Wanted: the shaft of a direct-drive propeller motor, 480 a year. Let z = 0 be the face that the propeller sits on, positive towards the propeller.

- A rotating cap is pressed on the shaft from z = 0 down to -16, in a 15 mm bore.
- Two 6002 bearings (15 mm bore, 9 mm wide) occupy z = -16 to -25 and z = -54 to -63, with a loose spacer between their inner rings.
- Below them a 20 mm retaining disc is drawn up by an M6 screw and must clamp the rings.
- The propeller's hub has a 21.1 mm bore and needs centring.

Drive torque passes from cap to propeller and not through the shaft. The shaft takes 495 N of thrust, pulling or pushing, and an estimated rocking moment of 52 N m in fast flight. It turns at up to 2,700 rpm, in damp and smoky air.

Bending and bearing fits govern here, since no drive torque passes through. I use 420 stainless: turned on a centre, hardened, and ground on its seats.

The bearing length is 15.005 mm, and the top 15 mm grows to 15.05 mm for the press in the cap. A 21 mm head, 3 mm high, sits on the cap. It carries the thrust when the propeller pulls, and centres the hub.

The lower end stops 0.3 mm inside the last bearing's face, so the retaining disc clamps the rings and not the shaft. The M6 thread is 16 mm deep.

A 9 mm bore runs 38 mm down from the head to save mass. It passes the upper bearing, where the section modulus is still 288 mm³: 52 N m gives 180 MPa, low for hardened steel.

The model, in CadQuery:

```python
"""Motor shaft; the propeller's face, z = 0 in the brief, lies here at z = 96."""

import cadquery as cq

PITCH = {3: 0.5, 4: 0.7, 5: 0.8, 6: 1.0, 8: 1.25}  # ISO 261 coarse
BEARING = (15, 32, 9)  # 6002: bore, outside, width
BEARING_Z = (33, 71)
PROP_Z = 96
POST_TOP = BEARING_Z[1] + BEARING[2]
SHAFT_HEAD, SHAFT_D, SHAFT_PRESS_D = 21, BEARING[0] + 0.005, BEARING[0] + 0.05  # k5 in the bearings
SHAFT_LOW = BEARING_Z[0] + 0.3
TAP_D, TAP_DEPTH = 6, 16
BORE_D, BORE_DEPTH = 9, 38

# turned outside, from the bearings up to the head
shaft = (
    cq.Workplane("XY", origin=(0, 0, SHAFT_LOW))
    .circle(SHAFT_D / 2)
    .extrude(POST_TOP + 1 - SHAFT_LOW)
    .faces(">Z")
    .workplane()
    .circle(SHAFT_PRESS_D / 2)
    .extrude(PROP_Z - POST_TOP - 1)
    .faces(">Z")
    .workplane()
    .circle(SHAFT_HEAD / 2)
    .extrude(3)
    .faces("<Z")
    .edges()
    .chamfer(0.6)
    .faces(">Z")
    .edges()
    .chamfer(0.5)
)

# blind tap from below, with its tapping drill three pitches deeper; plain bore from above
result = (
    shaft.faces("<Z")
    .workplane()
    .cboreHole(TAP_D - PITCH[TAP_D], TAP_D, TAP_DEPTH, TAP_DEPTH + 3 * PITCH[TAP_D])
    .faces(">Z")
    .workplane()
    .hole(BORE_D, BORE_DEPTH)
)
```
